When a drone's arm is swung open or folded, it should click and then press itself against its stop with 0.05 N·m. This part makes the click; it slides on the arm's post without turning.

Heights are from the spring's seat, on the post's axis. The post is 5.1 mm across. A spring 7 mm across pushes up with 14 N when it is 3.94 mm long. The arm's hub is 7.2 mm across, with its underside at 5.2 mm. It has 90° V grooves, 1.8 mm wide at the mouth, that lie across the axis; at each stop, one of them still has 5° to turn before it lies athwart the drone. Two fixed lugs, 2.4 mm wide, stand fore and aft at radius 4.7 to 6.6 mm, with their tops at 4.7 mm. The arm's rim, from radius 4.9 mm outward, sweeps just over them at 4.8 mm. Except beside the lugs, the room round the post is 9.3 mm across.

It runs greased, by hand. Each drone has four: 400,000 a year.

With 45° flanks, the 14 N of the spring becomes 14 N sideways. At the hub's rim that gives 14 × 3.6 mm = 0.05 N·m, so the two teeth run right out to a radius of 3.6 mm. They are 0.75 mm high and have 0.4 mm flat tips.

Any turning play comes off the 5° that keep the teeth pressing the arm home. Two forks therefore grip the lugs at the rim, reaching to 6 mm, with 0.12 mm of play. That allows less than 0.7° either way; the same play at the post would allow twice as much.

Acetal has low friction and stands the repeated clicks. Injection moulding gives teeth, forks and pocket in one shot. The disc is 9 mm across and 1.7 mm thick, bored 5.3 mm to run freely on the post. A pocket 0.8 mm deep underneath centres the spring.

CAD program (build123d, mm):

```python
"""Detent cam. Slides on the post, its forks astride two lugs of the shell. Its teeth click into the grooves under the arm's hub, and the spring sits in its pocket.
z = 0 is its underside, 3.14 mm above the spring's seat when the arm is on a stop; x runs athwart the drone."""

import math
from build123d import *

DRAFT = 1.0  # walls, degrees
PIN_DRAFT = 0.5  # posts, ribs and cored holes, degrees
PLAY = 0.2  # running fits between mouldings
HUB_D = 7.2
POST_D = 5.1
CAM_D, CAM_THICK, CAM_POCKET, TOOTH_HEIGHT, TOOTH_TIP = 9, 1.7, 0.8, 0.75, 0.4
LUG_WIDTH, FORK_TINE, FORK_R, FORK_THICK, FORK_PLAY = 2.4, 1.3, 6, 1.2, 0.12  # two forks on two lugs key the cam at its rim, within 0.7 degrees
SPRING_D = 7


def outline(corners, z=0, inset=0):
    """A closed outline of lines and arcs through corners (x, y, radius), drawn inset inside them."""
    points = [Vector(c[0], c[1], z) for c in corners]
    way = math.copysign(1, sum(a.cross(b).Z for a, b in zip(points, points[1:] + points[:1])))
    ends = []
    for k, (p, corner) in enumerate(zip(points, corners)):
        a, b = (p - points[k - 1]).normalized(), (points[(k + 1) % len(points)] - p).normalized()
        bend = math.atan2(a.cross(b).Z, a.dot(b))
        p += Vector(-a.Y - b.Y, a.X + b.X) * (way * inset / (1 + a.dot(b)))
        r = max(corner[2] - inset * math.copysign(1, bend * way), 0.1) if len(corner) > 2 and corner[2] else 0
        run = r * math.tan(abs(bend) / 2)
        ends.append((p - a * run, p + b * run, a))
    edges = []
    for (start, end, heading), following in zip(ends, ends[1:] + ends[:1]):
        if start != end:
            edges.append(Edge.make_tangent_arc(start, heading, end))
        edges.append(Edge.make_line(end, following[0]))
    return Wire(edges)


def prism(corners, z0, z1, draft=DRAFT, inset=0, plane=Plane.XY):
    """The outline at z0, drawn out to z1 and narrowing that way by the draft."""
    if not draft:
        return Solid.extrude(plane * Face(outline(corners, z0, inset)), plane.z_dir * (z1 - z0))
    lean = math.tan(math.radians(draft)) * abs(z1 - z0)
    return Solid.make_loft([plane * outline(corners, z0, inset), plane * outline(corners, z1, inset + lean)], ruled=True)


def peg(d, z0, z1, at=(0, 0), draft=PIN_DRAFT, plane=Plane.XY):
    """A post or core pin, d across at z0 and narrowing toward z1 by the draft."""
    base = Plane(plane.from_local_coords((*at, z0)), x_dir=plane.x_dir, z_dir=plane.z_dir * math.copysign(1, z1 - z0))
    if not draft:
        return Solid.make_cylinder(d / 2, abs(z1 - z0), base)
    return Solid.make_cone(d / 2, d / 2 - math.tan(math.radians(draft)) * abs(z1 - z0), abs(z1 - z0), base)


def pair(solid):
    return [solid, solid.mirror(Plane.YZ)]


def tooth(x0, x1, z, more=0):
    """The detent's 90 degree ridge along x, standing on z."""
    foot, tip = TOOTH_TIP / 2 + TOOTH_HEIGHT, TOOTH_TIP / 2 - more
    return prism([(-foot, z), (foot, z), (tip, z + TOOTH_HEIGHT + more), (-tip, z + TOOTH_HEIGHT + more)], x0, x1, 0, plane=Plane.YZ)


with BuildPart() as cam:
    with BuildSketch():
        Circle(FORK_R)
        Rectangle(LUG_WIDTH + FORK_PLAY + 2 * FORK_TINE, 2 * FORK_R + 1, mode=Mode.INTERSECT)
        Rectangle(LUG_WIDTH + FORK_PLAY, 2 * FORK_R + 1, mode=Mode.SUBTRACT)
        Circle(CAM_D / 2)
    extrude(amount=FORK_THICK)
    add([peg(CAM_D, 0, CAM_THICK, draft=0), *pair(tooth(POST_D / 2 + 0.2, HUB_D / 2, CAM_THICK))])
    add([peg(POST_D + PLAY, 0, CAM_THICK, draft=0), peg(SPRING_D + PLAY, 0, CAM_POCKET, draft=0)], mode=Mode.SUBTRACT)

result = cam.part
```
